When this part is on, nobody can unlock the tool by accident; when it is off, the lock works by hand as usual.

The lock opens when a sleeve slides back 5 mm along a 68 mm drum, up to a flange. It still holds if the sleeve moves 1.5 mm, so the rest of that gap must be filled. The sleeve's end face runs from 69.3 mm to 75.5 mm in diameter. Inside 69.3 mm a 0.5 mm chamfer leads to the sleeve's 68.3 mm bore, which runs on the drum with 0.15 mm of play a side.

The part goes on and comes off sideways, with a finger and without tools, and must not drop off as the robot moves. It should load the sleeve evenly, not on one side. Expect thousands of removals. 300 a year.

A sideways snap-on part must open and close again thousands of times, so I bend it from 301 spring strip, 0.8 mm thick and 3.5 mm wide. The width fills the 5 mm gap except for the permitted 1.5 mm.

The band wraps 215 degrees, past the half circle, and is bent 0.4 mm smaller than the drum so that it grips.

The band alone would block the sleeve, but poorly. On the drum its outside is only 69.6 mm across, so it would catch the sleeve's face by just 0.15 mm a side. The sleeve's play can use that up on one side, and there the chamfer would bear on the band's edge and wedge it against the drum. Three places therefore stand out in front of the sleeve's face: the two ends, curled outward, and a bow in the middle. They reach about 38 mm from the axis and lie more than 100 degrees apart, so the sleeve meets support on all sides.

The curled ends also lead the collar over the drum, and the bow gives a finger something to pull. It is blackened after bending.

The part in CadQuery (millimetres):

```python
"""Security collar. It springs over the drum, led on by its curled ends; these and its bow block the sleeve."""

import math
import cadquery as cq

RING_D = 68
COLLAR_T, COLLAR_WRAP = 3.5, 215
COLLAR_STRIP, COLLAR_CURL, COLLAR_GRIP = 0.8, 3.6, 0.4
COLLAR_R = (RING_D - COLLAR_GRIP + COLLAR_STRIP) / 2


def collar_path():
    """The strip's start, its heading, and its bends (radius, degrees to the left): curled end, band, finger bow, band, curled end."""
    out, end = COLLAR_R + COLLAR_CURL, math.radians(90 - COLLAR_WRAP / 2)
    half_bow = math.degrees(math.acos((out**2 + COLLAR_R**2 - 4 * COLLAR_CURL**2) / (2 * out * COLLAR_R)))
    rise = math.degrees(math.acos((out**2 + 4 * COLLAR_CURL**2 - COLLAR_R**2) / (4 * out * COLLAR_CURL)))
    side = [(COLLAR_CURL, -90), (COLLAR_R, COLLAR_WRAP / 2 - half_bow), (COLLAR_CURL, -rise)]
    c, s = math.cos(end), math.sin(end)
    return (out * c + COLLAR_CURL * s, out * s - COLLAR_CURL * c, 0), (-c, -s, 0), [*side, (COLLAR_CURL, 2 * (half_bow + rise)), *side[::-1]]


def along_arc(at, along, radius, turn):
    """The point reached from at, heading along, after a turn (radians to the left) at this radius."""
    chord = 2 * radius * math.sin(abs(turn) / 2)
    return at[0] + chord * math.cos(along + turn / 2), at[1] + chord * math.sin(along + turn / 2)


start, heading, bends = collar_path()
at, along = start[:2], math.atan2(heading[1], heading[0])
path = cq.Workplane("XY").moveTo(*at)
for radius, angle in bends:
    turn = math.radians(angle)
    middle, tip = along_arc(at, along, radius, turn / 2), along_arc(at, along, radius, turn)
    path = path.threePointArc(middle, tip)
    at, along = tip, along + turn

result = (
    cq.Workplane(cq.Plane(origin=start, xDir=(0, 0, 1), normal=heading))
    .rect(COLLAR_T, COLLAR_STRIP)
    .sweep(path)
)
```
